- Needed: 3,000 a year, one for each geared motor of a walking aid.
- Holds a 6 × 2.5 mm disc magnet, magnetised across its diameter, on the tail of the rotor shaft, where a sensor chip reads its angle.
- Datum: the outer face of the tail bearing's inner ring (4 mm bore, about 5.6 mm outside).
- The steel shaft is 4.004 mm across and ends 3.5 mm past the datum.
- A fixed plate surrounds the shaft, with a 7.5 mm hole from 1 to 2 mm past the datum.
- The sensor's board lies 8 mm past the datum; the magnet's face must be 2 mm short of it.
- Turns at up to 4,240 rpm and carries no torque but its own inertia.

The magnet's face must lie 6 mm past the bearing, so the holder is 6 mm long and the magnet sits flush in its end. The seat is 2.5 mm deep, which puts its floor level with the end of the shaft.

Brass is the choice because a steel rim would short the magnet's field from pole to pole before it reached the sensor. It also turns quickly from bar.

The tail is 5.7 mm across, so it bears on the inner ring and passes the plate's 7.5 mm hole with 0.9 mm all round. It widens to 8 mm only after 2.6 mm, 0.6 mm clear of the plate, and leaves about 1 mm of wall round the magnet.

Both seats have 0.05 mm over nominal for adhesive. They're bored in one chucking, since a magnet off the shaft's centre gives an angle error in every turn.

The model, in build123d:

```python
"""Magnet holder."""

from build123d import *

EDGE = 0.3


def stepped(start, *steps, bore=False, edge=EDGE):
    """(diameter, z) corners of a stepped shaft or bore; each step is (diameter, z of its end). Outer corners are chamfered."""
    points, way = [], 1 if bore else -1
    for k, (d, end) in enumerate(steps):
        before, after = (steps[i][0] if 0 <= i < len(steps) else None for i in (k - 1, k + 1))
        free = [d > 0 and (other is None or way * (other - d) > 2 * edge) for other in (before, after)]
        points += [(d + 2 * way * edge, start), (d, start + edge)] if free[0] else [(d, start)]
        points += [(d, end - edge), (d + 2 * way * edge, end)] if free[1] else [(d, end)]
        start = end
    return points


def half_section(outside, inside=None):
    """The half section of a turned piece, to be revolved about Z."""
    inside = inside or [(0, outside[0][1]), (0, outside[-1][1])]
    with BuildSketch(Plane.XZ) as section:
        Polygon(*[(d / 2, z) for d, z in (*outside, *reversed(inside))], align=None)
    return section.sketch


TAIL_BEARING = (4, 9, 4)
ROTOR_MAGNET = (6, 2.5)
HOLDER_L = 6
HOLDER_BORE, MAGNET_SEAT = TAIL_BEARING[0] + 0.05, ROTOR_MAGNET[0] + 0.05
MAGNET_HOLDER = (stepped(0, (5.7, 2.6), (8, HOLDER_L), edge=0.2),
                 [(HOLDER_BORE, 0), *[(d, HOLDER_L - ROTOR_MAGNET[1]) for d in (HOLDER_BORE, MAGNET_SEAT)], (MAGNET_SEAT, HOLDER_L)])

with BuildPart() as holder:
    revolve(half_section(*MAGNET_HOLDER), Axis.Z)

result = holder.part
```
